Please design one collar for five places in a switchgear panel. Two collars carry the cranks that drive the isolating switches, one carries a flywheel, and two keep a switch shaft from shifting endways.

The shafts measure 24.94 to 24.99 mm and have an 8 mm cross hole for a roll pin 40 mm long. Each crank is an 8 mm steel plate with a round head 47 mm across. The flywheel is a steel disc 130 mm across. Crank or flywheel sits against the collar's end face and becomes one piece with it. Beyond them, 25 mm of shaft is free. The two end stops run against bearing flanges 39 mm across.

Worst torque: 250 N on a 500 mm hand lever gives 125 N m. The linkage raises it by 150/88.5, to 212 N m at the shaft.

Indoors, rarely moved. Quantity: 2,000 a year.

One plain ring serves all five places: 40 mm outside, 25.05 mm bore, 18 mm wide, with an 8 mm hole straight through both walls.

The outside equals the pin's length, so the pin fills both walls and nothing sticks out. It also leaves a ledge of (47 - 40) / 2 = 3.5 mm round a crank's head for a fillet weld, and covers the whole 39 mm bearing flange where the collar is an end stop. The width leaves 5 mm of steel on each side of the pin hole and 7 mm of the free shaft unused.

At 212 N m the pin presses each 7.5 mm wall with 212 / 0.0325 = 6.5 kN. Over 7.5 x 8 mm that is 109 MPa, well within S355, which also welds readily to crank and flywheel.

The collar is bored and parted from round bar, then cross-drilled. Zinc plating follows the welding, so no coating burns off. But 8 µm of zinc all round takes 0.016 mm from the bore, and in a 25 mm bore the thickest shaft leaves only 25 - 24.99 = 0.01 mm, so the plated collar wouldn't slide onto it. The bore is therefore 25.05 mm before plating, which leaves 25.05 - 0.016 - 24.99 = 0.044 mm there. Welding can draw it in by a few hundredths, so the collars of cranks and flywheel are reamed back to 25.05 mm between welding and plating.

CAD program (FreeCAD, mm):

```python
"""Shaft collar."""

import FreeCAD as App
import Part
from FreeCAD import Vector

SWITCH_SHAFT_D = 25
MAIN_SHAFT_D = 30
LEVER_HUB_WIDE = 18
BORE_OVER = 0.05  # before plating: room for the zinc and the thickest shaft
THROUGH = 2500

CROSS_PIN = {SWITCH_SHAFT_D: (8, 40), MAIN_SHAFT_D: (10, 45)}
d = SWITCH_SHAFT_D
pin_d, collar_d = CROSS_PIN[d]

collar = Part.makeCylinder(collar_d / 2, LEVER_HUB_WIDE, Vector(-LEVER_HUB_WIDE / 2, 0, 0), Vector(1, 0, 0))
bore = Part.makeCylinder((d + BORE_OVER) / 2, 2 * THROUGH, Vector(-THROUGH, 0, 0), Vector(1, 0, 0))
pin_hole = Part.makeCylinder(pin_d / 2, 2 * THROUGH, Vector(0, 0, -THROUGH))

result = collar.cut(bore).cut(pin_hole)
Part.show(result)
```
